One motor moves both sides of a painting machine's gantry. This shaft takes its torque, turns the belt pulley on the near side, and passes the rest on to the far side. Datum: the middle of the pulley.

- The pulley has a 17 mm bore with a 5 mm keyway and a hub 48 mm long.
- Ball bearings, 15 x 28 x 7 mm, sit on both sides, their inner faces at ±25 mm. They are put on from the ends, and must not be squeezed endwise.
- A clamp coupling goes on each end: 15 mm bore with a 5 mm keyway, from 36 to 61 mm.
- Peak torque: 23 N m in at one end, half of it out at the other.
- The belt pulls sideways with 1,000 N. Speed: 300 rpm, reversing.
- 120 a year.

The shaft steps down from the middle, so that everything slides on from its own end. The pulley seat is 16.98 mm in diameter and 49.4 mm long. Its shoulders are 0.6 mm closer together than the bearings, which is the end float that keeps them unsqueezed.

The bearing journals are 15.006 mm, a light press fit. Beyond them the shaft drops to 14.98 mm, so a bearing slides freely until it reaches its seat, and the couplings slide on too. Overall it is 120 mm long and fills 24 mm of each coupling.

There are three key seats, one under the pulley and one at each end. In the worst place, a 15 mm end with a 3 mm deep seat, I count only a 12 mm core: 16 x 23,000 / (π x 12³) = 68 MPa of shear. The belt bends the middle with 14 N m, or 53 MPa at the key seat. C45 carries both easily. It is turned, its key seats are milled, its two journals are ground to between 15.001 and 15.009 mm, since turning alone won't hold that fit, and it is blackened.

The model, in CadQuery:

```python
"""Through shaft."""

import cadquery as cq

KEY_DEPTH = {4: (2.5, 1.8), 5: (3, 2.3), 6: (3.5, 2.8), 14: (5.5, 3.8)}  # DIN 6885, by width: in the shaft, in the hub
LEAD_IN = 0.5
JOURNAL_GRIP = 0.006
HUB_PLAY = 0.02
MODULE_W = 50
SHAFT_D, SHAFT_END, PULLEY_BORE, END_FLOAT = 15, 60, 17, 0.6  # the shaft's shoulders are so much closer than the bearings
BEARINGS = {"698": (8, 19, 6), "6801": (12, 21, 5), "6902": (15, 28, 7), "6005": (25, 47, 12)}


def key_seats(d, keys):
    """DIN 6885 A seats on the +x side of a shaft along z: (width, length, middle)."""
    seats = cq.Workplane("YZ")
    for width, length, z in keys:
        floor = d / 2 - KEY_DEPTH[width][0]
        seats = seats.union(
            cq.Workplane("YZ").workplane(offset=floor).center(0, z).slot2D(length, width, 90).extrude(d - floor)
        )
    return seats


PULLEY_KEY, END_KEY = (5, 20), (5, 16)
SHOULDER, JOURNAL_END = (MODULE_W - END_FLOAT) / 2, MODULE_W / 2 + BEARINGS["6902"][2]

# (diameter, z) corners from the pulley's seat to the shaft's end; beyond its bearing the end is a slip fit
END = [
    (PULLEY_BORE - HUB_PLAY, SHOULDER),
    (SHAFT_D + JOURNAL_GRIP, SHOULDER),
    (SHAFT_D + JOURNAL_GRIP, JOURNAL_END),
    (SHAFT_D - HUB_PLAY, JOURNAL_END + 1),
    (SHAFT_D - HUB_PLAY, SHAFT_END - LEAD_IN),
    (SHAFT_D - HUB_PLAY - 2 * LEAD_IN, SHAFT_END),
]
THROUGH_SHAFT = [(d, -z) for d, z in reversed(END)] + END
PULLEY_KEYS = [(*PULLEY_KEY, 0)]
THROUGH_KEYS = [(*END_KEY, SHAFT_END - 11), (*END_KEY, 11 - SHAFT_END)]

result = (
    cq.Workplane("XZ")
    .polyline([(0, -SHAFT_END), *[(d / 2, z) for d, z in THROUGH_SHAFT], (0, SHAFT_END)])
    .close()
    .revolve(360, (0, 0, 0), (0, 1, 0))
    .cut(key_seats(PULLEY_BORE, PULLEY_KEYS))
    .cut(key_seats(SHAFT_D, THROUGH_KEYS))
)
```
